- Holds two battery sockets under the tail of a drone's body, facing aft. One per drone, 300 a year.
- Datum: centre of the body, z up, +y aft.
- Body: flat underside at z = -40, ending at y = 150, with M3 threads at (±20, 122).
- Sockets: bodies 18 mm wide and 37 high, centred at x = ±22, z = -65, reaching 24 mm forward of their flanges. The 3 mm flanges bear at y = 149, each with two 2.9 x 9.5 tapping screws 13 mm either side of its centre.
- Thick, stiff leads leave the sockets forward and turn up into the body.
- The battery door slides out underneath; stay above z = -88.
- Loads: plugs pushed in and pulled out by hand, every lesson.
- Rain; 44 V on the contacts.

The plugs push and pull 25 mm below the body, so the bracket is an angle: a 4 mm flange under the floor and an upright wall at its aft end. A 5 mm radius in the corner takes the bending.

The wall is 9 mm thick because of the screws. They are 9.5 mm long and lose 3 in the socket's flange, so 6.5 mm bite into plastic and don't come out behind. The windows are 18.5 x 37.5 mm, a quarter of a millimetre clear all round. Forward of the wall everything is open, which leaves the leads room to turn upward.

It reaches down to z = -87, so the door passes with 1 mm to spare. The width is 80 mm, 5 beyond the outer screws.

PA12 insulates and is tough enough for daily plugging. At 300 a year I print it in nylon powder and spare a mould.

CAD program (OpenSCAD, mm):

```openscad
// Plug bracket. Hangs under the hub's tail, in the hub's coordinates.

$fn = 96;
eps = 0.01;

BOTH = [1, -1];
M3_CLEAR = 3.4;
HUB_BOTTOM = -40;
PLUG_X = 22;
PLUG_Z = -65;
BRACKET_SCREWS = [for (s = BOTH) [s * 20, 122]];
BRACKET_FROM = 115;
BRACKET_TO = 149;
BRACKET_T = 4;
SOCKET_BODY = [18, 24, 37];
SOCKET_SCREW_X = 13;

w = SOCKET_BODY[0];
h = SOCKET_BODY[2];

module section() {
    offset(r = -5) offset(delta = 5)
        polygon([
            [BRACKET_FROM, HUB_BOTTOM],
            [BRACKET_FROM, HUB_BOTTOM - BRACKET_T],
            [BRACKET_TO - 9, HUB_BOTTOM - BRACKET_T],
            [BRACKET_TO - 9, PLUG_Z - h / 2 - 3.5],
            [BRACKET_TO, PLUG_Z - h / 2 - 3.5],
            [BRACKET_TO, HUB_BOTTOM]
        ]);
}

module rectangle_rounded(size, r) {
    offset(r = r) square([size[0] - 2 * r, size[1] - 2 * r], center = true);
}

module socket_cutout() {
    rectangle_rounded([w + 0.5, h + 0.5], 3);
    for (s = BOTH)
        translate([s * SOCKET_SCREW_X, 0]) circle(r = 1.15);
}

difference() {
    rotate([90, 0, 90])
        linear_extrude(height = 2 * (PLUG_X + SOCKET_SCREW_X + 5), center = true)
            section();

    translate([0, BRACKET_TO + eps, 0])
        rotate([90, 0, 0])
            linear_extrude(height = 10 + eps)
                for (s = BOTH)
                    translate([s * PLUG_X, PLUG_Z]) socket_cutout();

    for (p = BRACKET_SCREWS)
        translate([p[0], p[1], HUB_BOTTOM - BRACKET_T - eps])
            cylinder(d = M3_CLEAR, h = BRACKET_T + 2 * eps);
}
```
